Warm binder is sprayed outward at pre-rolls hanging on a 160 mm circle, and this part surrounds them below the machine's deck. It also carries the nozzle post, about 2 kg, on three M5 screws on a 72 mm circle. The nozzles lie 98 mm above the post's seat and must end up 12 mm below the deck's top. Hoses and leads reach the post from below within a circle of 61.9 mm. The tips come down to 75 mm below the deck. The deck has a 235 mm hole, and four M4 screws on a 246 mm circle pass up through it into a trim ring of 226 mm bore. A loose trough inside catches the overspray. One per machine makes 30 a year.

The nozzle height fixes the depth: 98 + 12 = 110 mm from the deck's top to the floor. That is 35 mm below the lowest tips, enough for a trough.

The shape is round and deep, and the number is small, so I have it spun from 1.5 mm 1050 aluminium. The mouth is 226 mm, flush with the trim ring, and below the flange's bend the wall has 3 mm to spare all round in the deck's hole. The wall tapers to 214 mm at the floor. That taper frees the mandrel and lets the trough lift straight out. A 15 mm radius at the bottom is easy to spin and to wipe.

The 256 mm flange lies on the deck, with four 4.5 mm holes for the ring's screws. The floor has a 62.5 mm opening for the hose ends, and three 5.5 mm holes for the post. An opening of 62 mm would be too tight once it is coated: 0.08 mm of powder on its edge leaves 61.84 mm, and the hose ends need 61.9 mm. At 62.5 mm the coated opening keeps 62.34 mm, and there is still 2 mm of metal beside the post's holes. The post's 2 kg stands close round that opening.

Powder coating protects the metal from binder and washing.

The part in CadQuery (millimetres):

```python
"""Spray cup."""

import math
import cadquery as cq

SKIN_T = 1.5
CUP_D, CUP_FLANGE, CUP_PCD, CUP_DEEP = 226, 256, 246, 110
CUP_MOUTH = 62.5  # the mouth is cut bare; powder coating takes 0.16 of it
MANIFOLD_PCD = 72
CLEAR = {4: 4.5, 5: 5.5}  # clearance holes


def bore(d, z0, z1, pcd, count, start):
    """Cutters from z0 to z1 on a bolt circle."""
    return (
        cq.Workplane("XY", origin=(0, 0, z0))
        .polarArray(pcd / 2, start, 360, count)
        .circle(d / 2)
        .extrude(z1 - z0)
    )


def cup_section():
    """The half section of the spun shell, with its bends rounded."""
    foot, rim = (CUP_D - 12) / 2, CUP_D / 2
    lean = math.atan2(rim - foot, CUP_DEEP + SKIN_T)
    shift = SKIN_T * (1 / math.cos(lean) - math.tan(lean))  # outer bends from inner bends

    points = [
        (CUP_MOUTH / 2, -CUP_DEEP),
        (foot, -CUP_DEEP, 15),
        (rim, SKIN_T, 5),
        (CUP_FLANGE / 2, SKIN_T),
        (CUP_FLANGE / 2, 0),
        (rim + shift, 0, 5 - SKIN_T),
        (foot + shift, -CUP_DEEP - SKIN_T, 15 + SKIN_T),
        (CUP_MOUTH / 2, -CUP_DEEP - SKIN_T),
    ]
    outline = [p[:2] for p in points]
    sketch = cq.Sketch().polygon([*outline, outline[0]])
    for x, z, r in (p for p in points if len(p) > 2):
        sketch = (
            sketch.reset()
            .vertices(cq.selectors.NearestToPointSelector((x, z, 0)))
            .fillet(r)
        )
    return sketch.reset()


cup = (
    cq.Workplane("XZ")
    .placeSketch(cup_section())
    .revolve(360, (0, 0, 0), (0, 1, 0))
    .cut(bore(CLEAR[4], -1, 3, CUP_PCD, 4, 45))
    .cut(bore(CLEAR[5], -CUP_DEEP - 3, -CUP_DEEP + 1, MANIFOLD_PCD, 3, 90))
)

result = cup
```
